The heavy base of a vibratory drive stands on four rubber feet, and this piece is the bottom of each foot, which ties it to the steel table. Measured from the foot's centre, a rubber pad 51 mm square with a 14 mm bore sits on top, the base above it ends 25.5 mm outward, and the table has an M6 thread 42 mm outward; a second M6 screw, with a 10 mm head, must pass up through the foot's centre from below to reach the base. Each foot carries about 270 N and lets the base swing roughly 0.3 mm at 120 Hz, the table is wiped daily, and 240 are needed a year.

The weight goes straight down through the rubber into the table, so this piece only has to keep the foot in place. A flat plate 3 mm thick does that. It is laser cut from mild steel, tumbled, and zinc plated against the wiping water.

It is 51 mm wide, so the whole pad can be bonded to it, and 85 mm long, so it runs out past the base. The table screw's head then stands 11.5 mm clear of the base's edge and can be tightened from above with the drive in place.

- **Outer hole, 8 mm:** it leaves the M6 screw 1 mm of play all round, because four feet already fixed to the base must meet four threads in the table. A 12 mm washer still covers it.
- **Centre hole, 14 mm:** it matches the pad's bore and lets the 10 mm screw head through from below.

The plate is symmetrical about its length, so all four feet use the same one.

CAD program (OpenSCAD, mm):

```openscad
// Foot tab.

$fn = 96;

PAD = 51;
TAB_T = 3;
TAB_L = 85;
TAB_SCREW = 42;
// for the head of the screw into the base, and with play for the screw into the table
PAD_BORE = 14;
TAB_HOLE_D = 8;
CORNER_R = 3;
eps = 0.01;

module oblong(u0, u1, v0, v1, radius) {
    translate([u0, v0])
        offset(r = radius) offset(delta = -radius)
            square([u1 - u0, v1 - v0]);
}

module drill(at, d, depth) {
    translate([at[0], at[1], at[2] - eps])
        cylinder(d = d, h = depth + 2 * eps);
}

difference() {
    linear_extrude(TAB_T)
        oblong(-PAD / 2, TAB_L - PAD / 2, -PAD / 2, PAD / 2, CORNER_R);
    drill([TAB_SCREW, 0, 0], TAB_HOLE_D, TAB_T);
    drill([0, 0, 0], PAD_BORE, TAB_T);
}
```
